- Holds a right-angle gear motor upright on a thick plate and lets it rise to tension a chain.
- Datum: the bracket's outer upright face, the plate's top, and the motor's centre line.
- Motor: gearbox 116 mm square, on the inner side. Shaft 94.6 mm above the plate, round boss 40 mm, M6 threads at ±18 mm across and ±46 mm up.
- Travel: 2 mm down, 14 mm up.
- Plate: M6 threads 36 and 68 mm inward, ±40 mm across. An M8 jack screw rises 36 mm inward, under the gearbox.
- Chain: pulls down with up to 2.5 kN, 26 mm outside the upright face.
- Two separate 4.76 mm ribs will be welded into the corner, 117 mm apart inside.
- Dry box, some oil. Twenty a year.

Chain and jack screw form a couple: 2.5 kN x 62 mm = 155 N m, which tries to open the corner. I fold an angle 132 mm wide from 6.35 mm sheet. Alone it would see 155,000 / 887 mm³ = 175 MPa, close to what 5052-H32 yields at, so it relies on the two ribs. The width leaves 2.7 mm outside each rib for a weld fillet.

5052 folds at the 9.5 mm inside radius, where 6061-T6 would be likely to crack, and it welds well. Laser cutting gives all the openings without tools.

The boss and four motor screws have upright slots, 16 mm between end centres and set 6 mm above the nominal axis. That gives the travel of 2 mm down and 14 mm up. The upright is 172 mm tall, which leaves over 14 mm of metal above the top slots. The 82 mm foot has four 6.6 mm holes and a 9 mm hole for the jack screw.

The part in build123d (millimetres):

```python
"""Motor bracket."""

import math
from build123d import *

SKIN, SKIN_R = 1.9, 2  # only defaults of folded(); this bracket uses MOUNT_T and MOUNT_R
PLATE = 9.53
CLEAR = {3: 3.4, 4: 4.5, 5: 5.5, 6: 6.6, 8: 9, 10: 11}
WHEEL_R = 335
FORK_TOP = 773
CROWN_TOP = FORK_TOP + PLATE
CHAIN_CENTRES = 542.08
MOTOR_Z = WHEEL_R + CHAIN_CENTRES
MOUNT_T = 6.35
MOUNT_W = 132
MOUNT_FOOT = 82
MOUNT_TOP = 955
MOUNT_R = 9.5
JACK_U = 36
TENSION, TENSION_MID = 16, 6  # the motor drops 2 to close the chain, and rises 14 for 2% of wear
MOUNT_SCREWS = [(u, y) for u in (36, 68) for y in (-40, 40)]
MOTOR_SCREWS = [(y, z) for y in (-18, 18) for z in (-46, 46)]
Z = Vector(0, 0, 1)
ON_FOOT = (Align.CENTER, Align.CENTER, Align.MIN)
CUT = Mode.SUBTRACT


def sin(angle):
    return math.sin(math.radians(angle))


def tan(angle):
    return math.tan(math.radians(angle))


def beside(points, distance):
    """An open polyline, moved to its left."""
    points = [Vector(*p) for p in points]
    lefts = [Z.cross((b - a).normalized()) for a, b in zip(points, points[1:])]
    pairs = zip([lefts[0], *lefts], [*lefts, lefts[-1]])
    return [tuple(p + (a + b) * (distance / (1 + a.dot(b))))[:2] for p, (a, b) in zip(points, pairs)]


def rods(spots, along, d, length, mode=Mode.ADD):
    with Locations(*[Plane(spot, z_dir=along) for spot in spots]):
        Cylinder(d / 2, length, align=ON_FOOT, mode=mode)


def bores(spots, along, d, depth):
    rods(spots, along, d, depth, CUT)


def bent_line(points, radii):
    """A polyline with an arc at each corner."""
    points = [Vector(*p) for p in points]
    last = points[0]
    for before, corner, after, r in zip(points, points[1:], points[2:], radii):
        back, on = (before - corner).normalized(), (after - corner).normalized()
        half = back.get_angle(on) / 2
        start, end = corner + back * r / tan(half), corner + on * r / tan(half)
        Line(last, start)
        ThreePointArc(start, corner + (back + on).normalized() * (r / sin(half) - r), end)
        last = end
    Line(last, points[-1])


def folded(points, t=SKIN, r=SKIN_R, plane=Plane.XY):
    """The section of a folded sheet that lies to the left of the polyline."""
    ways = [Vector(*b) - Vector(*a) for a, b in zip(points, points[1:])]
    turns_left = [a.cross(b).Z > 0 for a, b in zip(ways, ways[1:])]
    other = beside(points, t)
    with BuildSketch(plane) as sketch:
        with BuildLine():
            bent_line(points, [r + t if left else r for left in turns_left])
            bent_line(other, [r if left else r + t for left in turns_left])
            Line(points[0], other[0])
            Line(points[-1], other[-1])
        make_face()
    return sketch.sketch


axis = MOTOR_Z - CROWN_TOP
with BuildPart() as part:
    extrude(folded([(0, MOUNT_TOP - CROWN_TOP), (0, 0), (MOUNT_FOOT, 0)], MOUNT_T, MOUNT_R, Plane.XZ), MOUNT_W / 2, both=True)
    bores(MOUNT_SCREWS, Z, CLEAR[6], MOUNT_T)
    bores([(JACK_U, 0)], Z, CLEAR[8], MOUNT_T)
    with BuildSketch(Plane.YZ):
        with Locations((0, axis + TENSION_MID)):
            SlotCenterToCenter(TENSION, 40.5, rotation=90)
            with Locations(*MOTOR_SCREWS):
                SlotCenterToCenter(TENSION, CLEAR[6], rotation=90)
    extrude(amount=MOUNT_T, mode=CUT)

result = part.part
```
